A small camera looks forward from the top of a rescue robot's mast. A bracket must hold it there. Datum: the centre of the mast tube's top end.

- Tube: carbon fibre, 16 mm outside.
- The camera hangs from a bought ball foot. The foot's flat top is 40 mm above the datum, with M3 threads 26 and 8 mm forward of the tube's axis.
- Camera: 22 mm deep, 36 wide, 32 high, centred 22 mm forward and 16 mm up, tilted 15° downward. Its lower rear edge comes down to about 3 mm above the datum, its lower front edge to about 2 mm below it.
- Its 2.5 mm lead leaves rearward, 15 mm above the datum, and has a plug that cannot pass a small hole. A bought split rubber grommet, for a 6 mm hole in a 6 mm wall, holds the lead.
- Camera and foot weigh about 40 g. The mast whips back after hitting obstacles.
- Wet and dusty. 20 a year.

The camera must hang in front of the tube's axis with its view free, so the bracket is a C seen from the side: foot, rear wall and top arm. One side profile gives the whole shape, milled from a 22 mm wide block of 6061. A folded strip would have no depth to grip the tube.

The foot is 15 mm high, with a 16.1 mm bore 13 mm deep for glue and two M3 threads for screws that hold the heading. Its top is 2 mm above the datum, just under the camera. The camera's sloping underside clears a square front top edge by only 0.4 mm, and touches it if the ball foot is set about 3° flatter. That edge therefore has a 2 mm chamfer, which leaves 0.9 mm, and 0.4 mm at the flatter setting.

Wall and arm are 6 mm thick, with 4.5 mm radii in the inner corners, where whipping bends them most. Two countersunk holes in the arm take the ball foot.

The lead's 6 mm hole in the rear wall opens to one side through a 3 mm slot. The 2.5 mm lead is laid in sideways, and its plug never has to pass. The split grommet then keeps it in the hole and off the metal.

CAD program (OpenSCAD, mm):

```openscad
// Mast head. z = 0 lies on the tube's axis, 270 mm below the datum; the camera looks toward -x.

$fn = 96;
eps = 0.01;

CLEAR = 3.4;  // for an M3 screw
SUNK_HEAD = 2.24;  // times the thread
SOCKET_TOP = 110;
TUBE_D = 16;
TUBE_L = 160;
HEAD_Z = 257;
HEAD_W = 22;
HEAD_FOOT_H = 15;
HEAD_H = 59;
HEAD_REACH = 34;
HEAD_T = 6;
HEAD_SCREW_Z = 6;
HEAD_CABLE_Z = 28;
HEAD_HOLE = 6;
HEAD_SLOT = 3;  // the camera's lead is laid in from the far side
MAST_CAMERA = [22, 36, 32];
MAST_CAMERA_AT = [-22, 286];
MAST_CAMERA_TILT = 15;
SWIVEL_SCREW_X = [0, 18];
SWIVEL_X = MAST_CAMERA_AT[0] - MAST_CAMERA[2] / 2 * sin(MAST_CAMERA_TILT);

half = HEAD_W / 2;
shelf = HEAD_Z + HEAD_FOOT_H;
top = HEAD_Z + HEAD_H;
inside_r = 4.5;
top_chamfer = 3;
shelf_chamfer = 2;  // clears the camera's sloping underside

// A countersunk hole down from z = 0.
module countersunk(d, depth) {
    r = CLEAR / 2;
    head_r = SUNK_HEAD * d / 2;
    translate([0, 0, -depth - eps])
        cylinder(h = depth + 2 * eps, r = r);
    translate([0, 0, r - head_r])
        cylinder(h = head_r - r + eps, r1 = r, r2 = head_r + eps);
}

module outline() {
    // rounds the two inside corners
    offset(r = -inside_r) offset(delta = inside_r)
        polygon([
            [-half, HEAD_Z],
            [half, HEAD_Z],
            [half, top - top_chamfer],
            [half - top_chamfer, top],
            [-HEAD_REACH, top],
            [-HEAD_REACH, top - HEAD_T],
            [half - HEAD_T, top - HEAD_T],
            [half - HEAD_T, shelf],
            [-half + shelf_chamfer, shelf],
            [-half, shelf - shelf_chamfer]
        ]);
}

module head() {
    difference() {
        rotate([90, 0, 0])
            linear_extrude(HEAD_W, center = true)
                outline();

        // tube socket
        translate([0, 0, HEAD_Z - eps])
            cylinder(h = SOCKET_TOP + TUBE_L - HEAD_Z + eps, d = TUBE_D + 0.1);

        // screws into the tube
        for (way = [[-1, 0], [0, -1]])
            translate([way[0] * TUBE_D / 2, way[1] * TUBE_D / 2, HEAD_Z + HEAD_SCREW_Z])
                rotate([0, 90, atan2(way[1], way[0])])
                    cylinder(h = half, r = 1.5, center = true);

        // swivel screws
        for (x = SWIVEL_SCREW_X)
            translate([SWIVEL_X + x, 0, top])
                countersunk(3, HEAD_T);

        // cable hole and its slot
        translate([half - HEAD_T - eps, 0, HEAD_Z + HEAD_CABLE_Z])
            rotate([90, 0, 90])
                linear_extrude(HEAD_T + 2 * eps) {
                    circle(d = HEAD_HOLE);
                    translate([0, -HEAD_SLOT / 2])
                        square([half + eps, HEAD_SLOT]);
                }
    }
}

head();
```
